This insulating body carries one phase of a 12 kV indoor breaker on an earthed deck, 152 mm behind an earthed wall, which below height 154 slopes in to stand 96 mm off at the deck, and 210 mm from the next phase; live end caps inside are 83 mm across, on an 88 mm interrupter that goes in from below, and bare live metal needs 125 mm of air or a solid wall (75 kV impulse). From deck and axis: M10 deck screws 77 mm rearward at ±25 and 64 forward at ±50; an M10 from the wall at height 309; two 128 mm seats on M8 screws at ±49 sideways, ±28 fore and aft, one under height 214 and one on 402; 64 mm terminals running rearward at 159 and 434 to faces at 123; a hooked cap on a 147 mm rim at 496. Cooling air rises from a 90 mm deck hole, closed contacts lift the upper seat with 1,900 N, a short circuit pushes 650 N sideways midway between the terminals, and 9,000 are made a year.

Bare end caps would have only 152 - 41.5 = 110 mm of air to the earthed wall. A tube of epoxy, 6 to 10 mm thick over most of its height, stands between them and also serves as chimney and support.

It is cast by pressure gelation round thirteen threaded metal inserts. The bore is narrowest at the lower seat, 130 mm, and widens both ways, so two cores draw out of the ends. Four inner ribs, 188 mm tall, offer their lower ends to one seat and their upper ends to the other.

Bosses 36 mm high leave 6 mm of epoxy round the foot inserts. A 36 mm stay reaches the wall. With the foot stopping any twist, its root sees at most 650 N x 69 mm / 4,580 mm³ = 10 MPa.

Four sheds above the foot and three on the stay lengthen the surface path to earth. Collars surround the terminals, a flat rib runs down the front, and two shallow pockets take the cap's hooks. The rib reaches 83 mm from the axis and the four sheds 85, so they add next to nothing down its face; but from the lower terminal's collar the way round to the rib and on down it to the deck is over 250 mm, against under 200 straight down over the sheds.

The model, in build123d:

```python
"""Pole cylinder. Its axis is x = y = 0, y runs rearward, and the deck is z = 78. The mould parts on the plane x = 0, and the bore's two cores meet under the inner ribs; two more draw rearward out of the collars."""

import math
from build123d import *

FRONT = -12  # the breaker's front; this, BACK_Y, POLE_Y and TERMINAL_Y are measured from the breaker's origin, not the pole's axis
BACK_Y = 168
DECK_Z = 78
POLE_Y = 320
POLE_R, POLE_WALL = 73.5, 7
POLE_TOP = 574
POLE_TAPER = 2.5  # on the radius, top to foot
SPINE_W, SPINE_FACE, SPINE_R = 45, 40, 80  # the flat rib down the front
SPINE_TOP, SPINE_STEP = 571, 460
CAP_R = 77
STAY_Z = 387
TERMINAL_Z = (237, 512)
TERMINAL_Y = FRONT + 455
FOOT_BOLTS = [(s * x, y) for x, y in ((25, 77), (50, -64)) for s in (-1, 1)]  # from the axis; the rear pair stands closer together, clear of the breaker's own mountings below the deck
FOOT_PAD_R, FOOT_PAD_H = 13.5, 36  # 6 of epoxy lie all round each insert, toward the bore too
SEAT_BOLTS = [(x, y) for x in (-49, 49) for y in (-28, 28)]
LEDGE_Z = (292, 480)  # ends of the inner ribs that carry the seats
UP = (Align.CENTER, Align.CENTER, Align.MIN)
RIGHT = (1, 0, 0)
BACK = (0, 1, 0)
TOP = (0, 0, 1)
UNDER = (0, 0, -1)
O = (0, 0)


def polar(p, r, angle):
    return (p[0] + r * math.cos(math.radians(angle)), p[1] + r * math.sin(math.radians(angle)))


def heading(p, q):
    return math.degrees(math.atan2(q[1] - p[1], q[0] - p[0])) % 360


def aim(at, way):
    return Plane(at, x_dir=BACK if abs(way[0]) else RIGHT, z_dir=way).location


def outline(corners):
    """A polygon; a third number rounds that corner."""
    with BuildSketch() as sketch:
        Polygon(*[c[:2] for c in corners], align=None)
        for c in corners:
            if len(c) > 2:
                fillet(sketch.vertices().sort_by_distance((c[0], c[1], 0))[0], c[2])
    return sketch.sketch


def half_section(corners):
    """An outline of (radius, z) to revolve."""
    return Plane.XZ * outline(corners)


def stepped(z, *steps):
    """The half section of a shaft that starts at z, from (diameter, length)."""
    corners = [(0, z)]
    for d, length in steps:
        corners += [(d / 2, z), (d / 2, z + length)]
        z += length
    return half_section(corners + [(0, z)])


def lobes(*eyes):
    """Circles (place, radius), each joined to the next by tangents."""
    with BuildSketch() as sketch:
        for (p, a), (q, b) in zip(eyes, eyes[1:]):
            way, spread = heading(p, q), math.degrees(math.acos((a - b) / math.dist(p, q)))
            with BuildLine():
                Line(polar(p, a, way - spread), polar(q, b, way - spread))
                ThreePointArc(polar(q, b, way - spread), polar(q, b, way), polar(q, b, way + spread))
                Line(polar(q, b, way + spread), polar(p, a, way + spread))
                ThreePointArc(polar(p, a, way + spread), polar(p, a, way + 180), polar(p, a, way - spread))
            make_face()
    return sketch.sketch


def block(x, y, z, mode=Mode.ADD):
    """A box between two values on each axis."""
    with Locations((sum(x) / 2, sum(y) / 2, sum(z) / 2)):
        Box(abs(x[1] - x[0]), abs(y[1] - y[0]), abs(z[1] - z[0]), mode=mode)


MOULD_R = 0.7


def pole_inserts():
    """Where the inserts of each thread are cast in."""
    return {10: [*[aim((*p, DECK_Z), TOP) for p in FOOT_BOLTS], aim((0, BACK_Y - POLE_Y, STAY_Z), BACK)],
            8: [aim((*p, z), way) for z, way in zip(LEDGE_Z, (TOP, UNDER)) for p in SEAT_BOLTS]}


def insert_section(d):
    return stepped(0, (d + 5, d), (d + 3, 4), (d + 5, d + 6))


def insert_body(d):
    with BuildPart() as body:
        revolve(insert_section(d), Axis.Z)
    return body.part


foot_r, bore = POLE_R + POLE_TAPER, POLE_R - POLE_WALL
stay = POLE_Y - BACK_Y
with BuildPart() as pole:
    sheds = [c for z in (122, 138, 154, 170) for c in ((foot_r, z - 4), (foot_r + 9, z - 2, 1.5), (foot_r + 9, z + 2, 1.5), (foot_r, z + 4))]
    revolve(half_section([(0, DECK_Z), (foot_r + 5, DECK_Z), (foot_r + 5, DECK_Z + 22, 4), (foot_r, DECK_Z + 30), *sheds, (POLE_R, SPINE_STEP), (POLE_R, POLE_TOP, MOULD_R), (0, POLE_TOP)]), Axis.Z)
    for a, b in (FOOT_BOLTS[:2], FOOT_BOLTS[2:]):
        pad = extrude(Plane.XY.offset(DECK_Z) * lobes((a, FOOT_PAD_R), ((0, a[1]), 15), (b, FOOT_PAD_R)), FOOT_PAD_H, mode=Mode.PRIVATE)
        add(pad.fillet(3, pad.edges().group_by(Axis.Z)[-1]))
    for reach, top in ((SPINE_R, SPINE_TOP), (SPINE_R + 3, SPINE_STEP)):
        spine = outline([(-SPINE_W / 2, -69), (-SPINE_FACE / 2, -reach, 2.5), (SPINE_FACE / 2, -reach, 2.5), (SPINE_W / 2, -69)])
        rib = extrude(Plane.XY.offset(DECK_Z) * spine, top - DECK_Z, mode=Mode.PRIVATE)
        add(rib.fillet(2, rib.edges().group_by(Axis.Z)[-1].sort_by(Axis.Y)[:-1]))
    # the stay to the back wall, with three sheds
    ribs = [c for y in (100, 117, 134) for c in ((18, y - 4), (30, y - 2, 1.5), (30, y + 2, 1.5), (18, y + 4))]
    revolve(Plane((0, 0, STAY_Z), RIGHT, UNDER) * outline([(0, 70), (18, 70), *ribs, (18, stay), (0, stay)]), Axis((0, 0, STAY_Z), BACK))
    # collars round the terminals
    with Locations(*[aim((0, 0, z), BACK) for z in TERMINAL_Z]):
        Cone(50, 47, TERMINAL_Y - POLE_Y - 6, align=UP)
        Cone(38, 41, TERMINAL_Y - POLE_Y - 6, align=UP, mode=Mode.SUBTRACT)
    fillet(pole.edges().group_by(Axis.Y)[-1], 2)
    revolve(half_section([(0, DECK_Z), (bore + 1, DECK_Z), (bore - 1.5, LEDGE_Z[0]), (bore + 1.2, POLE_TOP), (0, POLE_TOP)]), Axis.Z, mode=Mode.SUBTRACT)
    for p in SEAT_BOLTS:
        loft([Plane.XY.offset(z) * lobes((p, r), (polar(O, 61, heading(O, p)), r + 1.5)) for z, r in zip(LEDGE_Z, (11.3, 9.5))])
    for s in (-1, 1):
        block((s * (POLE_R - 1.5), s * CAP_R), (-7, 7), (POLE_TOP - 16, POLE_TOP - 11), Mode.SUBTRACT)  # the cap's hooks catch here
    for d, places in pole_inserts().items():
        with Locations(*places):
            add(insert_body(d), mode=Mode.SUBTRACT)

result = pole.part
```
